A 15 kg spool of welding wire rides on a robot's turning column, beside the shoulder. The piece wanted here carries the spool's hub and the guide where the wire enters its conduit.

Datum: the column's axis, x forward, y left, z up from two machined pads.

- Pads: Ø29, with M8 threads 14 mm deep, at (22, 128) and (62, 112).
- Hub: axis along y at x = −92, z = 214; its Ø82 flange stands on a face at y = 182 and has three M8 threads on Ø64, one straight above the axis.
- Guide: an M8 stud, 8 mm long, at x = −241, z = 300, on the same face.
- A motor fills the space behind the column out to y = 137, for x below 4 and z from 16 to 198.
- Load: 16.6 kg with reel and hub, centred 67 mm outside the face.
- Indoors, with spatter; 400 a year.

The pads are level and the hub's face is upright, so one plate with one bend joins them. Laser-cut S235, 8 mm thick, needs no tooling at 400 a year, and paint protects it.

The foot is 76 mm wide and lies ahead of the motor. From there the upright leg leans back to the hub and tapers on to the guide. Its inner face is at y = 174, 37 mm clear of the motor.

The foot is stressed most at its outer screw: 163 N × 0.121 m = 19.7 N m. With 67 mm left beside the hole, that gives 19,700 / (67 × 8² / 6) = 28 MPa. The spool's offset along x also twists the foot with 163 N × 0.134 m = 22 N m, or 15 MPa of shear, which makes about 38 MPa in all. S235 yields at 235 MPa, which leaves room for the jolts of a turning column. The pads are staggered, so no section loses two holes.

The bend has an inner radius of 12 mm, one and a half times the thickness, so the plate doesn't crack. The hub's holes are 9 mm. The guide's hole is tapped M8 through the plate and takes the whole 8 mm stud.

The model, in CadQuery:

```python
"""Spool bracket: x as in the brief, y up with the pads at y = 228, z from the hub's face (the brief's y = 182) toward the column."""

from math import cos, radians, sin, tan
import cadquery as cq

CLEAR = {3: 3.4, 4: 4.5, 5: 5.5, 6: 6.6, 8: 9, 10: 11, 16: 18}


def corner(a, b, c):
    """The corner b (x, y, radius) between points a and c as the start, middle and end of its fillet."""
    p, r = cq.Vector(*b[:2]), b[2]
    u, v = (cq.Vector(*a[:2]) - p).normalized(), (cq.Vector(*c[:2]) - p).normalized()
    half = u.getAngle(v) / 2
    points = p + u * (r / tan(half)), p + (u + v).normalized() * (r / sin(half) - r), p + v * (r / tan(half))
    return [(q.x, q.y) for q in points]


BRACKET_Z = 228
BRACKET_SCREWS = [(22, 128), (62, 112)]

BRACKET_T, BRACKET_BEND, BRACKET_Y, BRACKET_FOOT, BRACKET_TOE = 8, 12, 182, (4, 80), 96
SPOOL_AT, GUIDE_AT = (-92, 442), (-241, 528)  # the guide clears a 300 spool of ISO 544
BEND_TOP = BRACKET_Z + BRACKET_T + BRACKET_BEND
BRACKET_LEG = [(BRACKET_FOOT[1], BEND_TOP), (BRACKET_FOOT[1], 290, 30), (SPOOL_AT[0] + 34, SPOOL_AT[1] + 40, 44), (GUIDE_AT[0] - 8, GUIDE_AT[1] + 17, 11),
               (GUIDE_AT[0] - 18, GUIDE_AT[1] - 5, 11), (SPOOL_AT[0] - 44, SPOOL_AT[1] - 24, 44), (BRACKET_FOOT[0], 276, 20), (BRACKET_FOOT[0], BEND_TOP)]

reach, under = BRACKET_Y - BRACKET_TOE, BRACKET_Z

# The flat leg, with its rounded corners drawn into the outline
leg = cq.Workplane("XY").moveTo(*BRACKET_LEG[0])
for a, b, c in zip(BRACKET_LEG, BRACKET_LEG[1:], BRACKET_LEG[2:]):
    start, middle, end = corner(a, b, c)
    leg = leg.lineTo(*start).threePointArc(middle, end)
leg = leg.lineTo(*BRACKET_LEG[-1]).close().extrude(BRACKET_T)

# The bend and the foot; both arcs of the bend share one centre
outer = BRACKET_BEND + BRACKET_T
c, s = cos(radians(45)), sin(radians(45))
foot = (
    cq.Workplane("YZ", origin=(BRACKET_FOOT[0], 0, 0))
    .moveTo(BEND_TOP, 0)
    .threePointArc((BEND_TOP - outer * c, outer - outer * s), (under, outer))
    .lineTo(under, reach)
    .lineTo(under + BRACKET_T, reach)
    .lineTo(under + BRACKET_T, outer)
    .threePointArc((BEND_TOP - BRACKET_BEND * c, outer - BRACKET_BEND * s), (BEND_TOP, BRACKET_T))
    .close()
    .extrude(BRACKET_FOOT[1] - BRACKET_FOOT[0])
)

result = (
    leg.union(foot)
    # spindle hub screws
    .copyWorkplane(cq.Workplane("XY", origin=(*SPOOL_AT, BRACKET_T)))
    .polarArray(64 / 2, 90, 360, 3)
    .hole(CLEAR[8], BRACKET_T)
    # M8 thread for the guide
    .copyWorkplane(cq.Workplane("XY", origin=(*GUIDE_AT, BRACKET_T)))
    .hole(8, BRACKET_T)
    # screws through the foot
    .copyWorkplane(cq.Workplane(cq.Plane(origin=(0, under + BRACKET_T, BRACKET_Y), xDir=(1, 0, 0), normal=(0, 1, 0))))
    .pushPoints(BRACKET_SCREWS)
    .hole(CLEAR[8], BRACKET_T)
)
```
